- Job: hold a robot arm's cable bundle inside its base, below the pipe through which the bundle rises into the turning head.
- Datum: the midpoint between two M4 threads, 26 mm apart and 7.5 mm deep, in a flat face that looks down.
- The bundle is 14.6 mm thick and runs upright. Its centre must be held 28.4 mm ahead of the datum and 68 mm below the face.
- The pipe's 30 mm mouth is centred 38 mm ahead of the datum, 1.5 mm above the face.
- The head turns 170° each way and twists the bundle above the holding point. A strap must grip it there without slipping off.
- A technician may tug the bundle sideways with 50 N.
- Dry, indoors, 0 to 40 °C.
- 1,500 a year.

The bundle has to be held 68 mm below the only threads, so the piece is an angle: a foot on the face and a long leg hanging beside the bundle. I cut it by laser from 1.9 mm S355 and bend it once, at 3 mm inside radius; zinc keeps off rust.

The tug decides the width. At the bend, 50 N × 68 mm on a leg 34.6 mm wide gives 3,400 / (34.6 × 1.9² / 6) = 163 MPa. A leg as narrow as the strap's tongue, 11 mm, would see 514 MPa and yield. So the full width runs round the bend and down to 57 mm below the face.

Only there does it narrow to the 11 mm tongue, 16 mm long. An end 18 mm wide stops the strap from sliding off. The leg's front face lies 20.9 mm ahead of the holes, so the bundle rests against it with its centre where it should be.

The part in build123d (millimetres):

```python
"""Base bracket, drawn upside down: the origin is the brief's datum, y points ahead, and z points down from the face."""

from collections import namedtuple
from math import acos, atan2, cos, degrees, hypot, pi, radians, sin
from build123d import *

POINT = 0.3  # a drill's point, in diameters
PITCH = {2.5: 0.45, 3: 0.5, 4: 0.7, 5: 0.8, 6: 1, 8: 1.25, 10: 1, 12: 1}  # M10 and M12 are fine
CLEAR = {2.5: 2.9, 3: 3.4, 4: 4.5, 5: 5.5, 6: 6.6}
STEEL_SHEET = 1.9
BEND_R, BEND_K, TONGUE = 3, 0.43, 11


def polar(radius, angle, centre=(0, 0)):
    return centre[0] + radius * cos(radians(angle)), centre[1] + radius * sin(radians(angle))


def level(z, way=1):
    return Plane((0, 0, z), (1, 0, 0), (0, 0, way))


def corners(*points):
    """The circles that round an anticlockwise polygon of (x, y, radius)."""
    circles = []
    for before, (x, y, r), after in zip(points[-1:] + points[:-1], points, points[1:] + points[:1]):
        a, b = (Vector(p[0] - x, p[1] - y).normalized() for p in (before, after))
        centre = Vector(x, y) + (a + b).normalized() * (r / sin(acos(a.dot(b)) / 2))
        circles.append((centre.X, centre.Y, r if b.cross(a).Z > 0 else -r))
    return circles


def outline(circles, inset=0):
    """The wire of arcs and tangents that runs anticlockwise round the circles."""
    circles = [(x, y, r - inset) for x, y, r in circles]
    if len(circles) == 1:
        return Wire.make_circle(circles[0][2], Plane(circles[0][:2]))
    pairs = list(zip(circles, circles[1:] + circles[:1]))
    normals = [degrees(atan2(b[1] - a[1], b[0] - a[0]) - acos((a[2] - b[2]) / hypot(b[0] - a[0], b[1] - a[1]))) for a, b in pairs]
    edges = []
    for k, (a, b) in enumerate(pairs):
        enter, leave = normals[k - 1], normals[k]
        turn = (leave - enter) % 360 - (360 if a[2] < 0 else 0)
        edges.append(Edge.make_three_point_arc(*(polar(a[2], t, a) for t in (enter, enter + turn / 2, leave))))
        edges.append(Edge.make_line(polar(a[2], leave, a), polar(b[2], leave, b)))
    return Wire(edges)


def spun(points, plane=Plane.XY):
    """A profile of (radius, height), revolved about the plane's normal."""
    return plane * Solid.revolve(Face(Wire.make_polygon([(r, 0, z) for r, z in points])), 360, Axis.Z)


def stairs(start, steps):
    """The profile of (diameter, end) steps that follow each other from a start height."""
    points = []
    for diameter, end in steps:
        points += [(diameter / 2, start), (diameter / 2, end)]
        start = end
    return points


class Holes(namedtuple("Holes", "plane points kind d depth")):
    """Holes that are "drilled", "flat" bottomed, "tapped" or "reamed" to a depth."""

    def pilot(self):
        """The drill's diameter, and the depth of that diameter."""
        if self.kind == "tapped":
            return round(self.d - PITCH[self.d] + 0.001, 2 if self.d < 3 else 1), self.depth + 1.6 * PITCH[self.d]
        return (round(self.d - 0.2, 1), self.depth + 1) if self.kind == "reamed" else (self.d, self.depth)

    def solids(self):
        drill, deep = self.pilot()
        steps = [(self.d, -self.depth)] + [(drill, -deep)] * (drill < self.d)
        hole = spun([(0, 0), *stairs(0, steps), (0, -deep - POINT * drill * (self.kind != "flat"))])
        return [self.plane * Pos(*p[:2]) * hole for p in self.points]


def machine(cuts):
    """Takes the machined features off the part that is being built."""
    for feature in cuts:
        add(feature.solids(), mode=Mode.SUBTRACT, clean=False)


TIE_SCREWS = [(-13, 0), (13, 0)]
Flat = namedtuple("Flat", "thickness circles windows tapped", defaults=((), ()))


def sheet_piece(flat):
    with BuildPart() as part:
        with BuildSketch():
            add(Face(outline(flat.circles)))
            add([Face(outline(window)) for window in flat.windows], mode=Mode.SUBTRACT)
        extrude(amount=flat.thickness)
        machine(sheet_threads(flat))
    return part.part


def sheet_threads(flat):
    return [Holes(level(flat.thickness), points, "tapped", screw, flat.thickness + 2.5 * PITCH[screw]) for screw, points in flat.tapped]


def rounds(points, diameter):
    return [[(x, y, diameter / 2)] for x, y in points]


def tie_flat(holes, screw, length, root=7):
    """A foot, and a tongue with a head that keeps a cable tie from slipping off."""
    wide, heel = (holes[1][0] + 4.3, -5) if screw == 4 else (8.6, -2.3)
    half = [(wide, heel, 3), (wide, root, 2), (TONGUE / 2, root, 1), (TONGUE / 2, length - 4, 1), (9, length - 4, 1.5), (9, length, 1.5)]
    return Flat(STEEL_SHEET, corners(*half, *[(-x, y, r) for x, y, r in reversed(half)]), rounds(holes, CLEAR[screw]))


class Bracket(namedtuple("Bracket", "holes screw foot leg root", defaults=(7,))):
    """A flat piece that is bent up square, a foot's length from its holes."""
    allowance = pi / 2 * (BEND_R + BEND_K * STEEL_SHEET)

    def flat(self):
        return tie_flat(self.holes, self.screw, self.foot + self.allowance + self.leg, self.root)


BASE_TIE = Bracket(TIE_SCREWS, 4, 16, 72, root=74)
bracket = BASE_TIE

blank, line = sheet_piece(bracket.flat()), Axis((0, bracket.foot, STEEL_SHEET + BEND_R), (1, 0, 0))
leg = split(blank, Plane.XZ.offset(-bracket.foot - bracket.allowance), Keep.BOTTOM)
with BuildPart() as part:
    add(blank)
    split(bisect_by=Plane.XZ.offset(-bracket.foot))
    revolve(part.faces().sort_by(Axis.Y)[-1], line, 90)
    add((Pos(0, -bracket.allowance) * leg).rotate(line, 90))

result = part.part
```
